The upper housing of a floor-standing laboratory tester is open at the back for service. Its removable closure must also anchor the tester to the wall.

Datum: y from the middle, z up from the housing's lower edge.

- Housing: 390 mm wide and 335 mm high over its outside; the closure may not stand out beyond it.
- Fixing: M3 threads in the rear flanges at y ±185, z 18, 167 and 316. The frame is welded, so they scatter by a few tenths of a millimetre.
- Wall straps: two, 20 mm wide, near the top corners. A push of 20% of the weight, 0.2 × 27 kg × 9.81 = 53 N, must be held by them together.
- Heat: two 6 W motors and an 8 W pump inside, to be vented between z 250 and 300.
- Mains switches inside: no finger may reach in, and a metal closure must be bonded to the earthed housing.
- Ambient 5 to 35 °C, 85% humidity.
- Make 200 a year.

A flat plate is enough here, since the housing's flanges already give it a frame to lie on. It is 5052-H32 aluminium, 1 mm thick, laser cut and powder coated. It measures 388 × 333 mm, which leaves 1 mm to the housing's outline all round.

The six screw holes are 4 mm for M3 screws. That gives 0.5 mm of play each way for the scatter of the welded frame. The powder coat insulates the plate, so the screw at y 185, z 18 has an M3 toothed lock washer under its head, which bites through the coat and earths the plate to the housing.

Each strap passes in through one upright slot and out through its neighbour, round the 12.5 mm of metal between them. The slots are 22 mm high for the 20 mm strap. Each pair is centred at y ±160, z 310, only 26 mm from a top corner screw, so the pull goes into the frame by a short way.

Twenty air slots of 48 × 3.5 mm, in five rows from z 255 to 291, give about 33 cm² of opening. At 3.5 mm they are too narrow for a finger.

The part in build123d (millimetres):

```python
"""Head rear panel."""

from build123d import *

SHEET = 1.0
Z_SEAM = 1340
Z_TOP = 1675
HEAD_H = Z_TOP - Z_SEAM
HALF_W = 195
HALF_IN = HALF_W - SHEET
REAR_GAP = 1
PLATE_CORNER = 2
REAR_SCREW_Y, PANEL_SCREW_HOLE = 185, 4  # the holes take up the scatter of the welded frame
AIR_SLOT, AIR_SLOT_Y, AIR_SLOT_ROWS, AIR_SLOT_PITCH = (48, 3.5, 1.5), (-90, -30, 30, 90), 5, 9
STRAP_SLOT, STRAP_PITCH, STRAP_Y, STRAP_Z = (3.5, 22, 1.5), 16, 160, 1650  # 25 N at the roof tips the cabinet; a site's 20 mm wall straps pass here
HEAD_SCREW_Z = [1358 + 149 * k for k in range(3)]
HEAD_VENT_Z = 1595


def at_x(x):
    """Sketch plane with coordinates y, z; it faces +x."""
    return Plane.YZ.offset(x)


def circles(plane, centres, d):
    with BuildSketch(plane) as sketch:
        with Locations(*centres):
            Circle(d / 2)
    return sketch.sketch


def windows(plane, centres, w, h, r=0):
    with BuildSketch(plane) as sketch:
        with Locations(*centres):
            RectangleRounded(w, h, r) if r else Rectangle(w, h)
    return sketch.sketch


def span(plane, u, v, r=0):
    """A rectangle between two values of each coordinate."""
    return windows(plane, [(sum(u) / 2, sum(v) / 2)], abs(u[1] - u[0]), abs(v[1] - v[0]), r)


CUT = Mode.SUBTRACT


def rear_sheet(height, screws, vents):
    """Screwed-on back with air slots"""
    with BuildPart() as panel:
        extrude(span(at_x(0), (-HALF_IN, HALF_IN), (REAR_GAP, height - REAR_GAP), PLATE_CORNER), SHEET)
        extrude(circles(at_x(0), [(s * REAR_SCREW_Y, z) for s in (-1, 1) for z in screws], PANEL_SCREW_HOLE), SHEET, mode=CUT)
        extrude(windows(at_x(0), [(y, z + AIR_SLOT_PITCH * k) for z in vents for k in range(AIR_SLOT_ROWS) for y in AIR_SLOT_Y], *AIR_SLOT), SHEET, mode=CUT)
    return panel.part


straps = [(s * STRAP_Y + e * STRAP_PITCH / 2, STRAP_Z - Z_SEAM) for s in (-1, 1) for e in (-1, 1)]
with BuildPart() as panel:
    add(rear_sheet(HEAD_H, [z - Z_SEAM for z in HEAD_SCREW_Z], [HEAD_VENT_Z - Z_SEAM]))
    extrude(windows(at_x(0), straps, *STRAP_SLOT), SHEET, mode=CUT)

result = panel.part
```
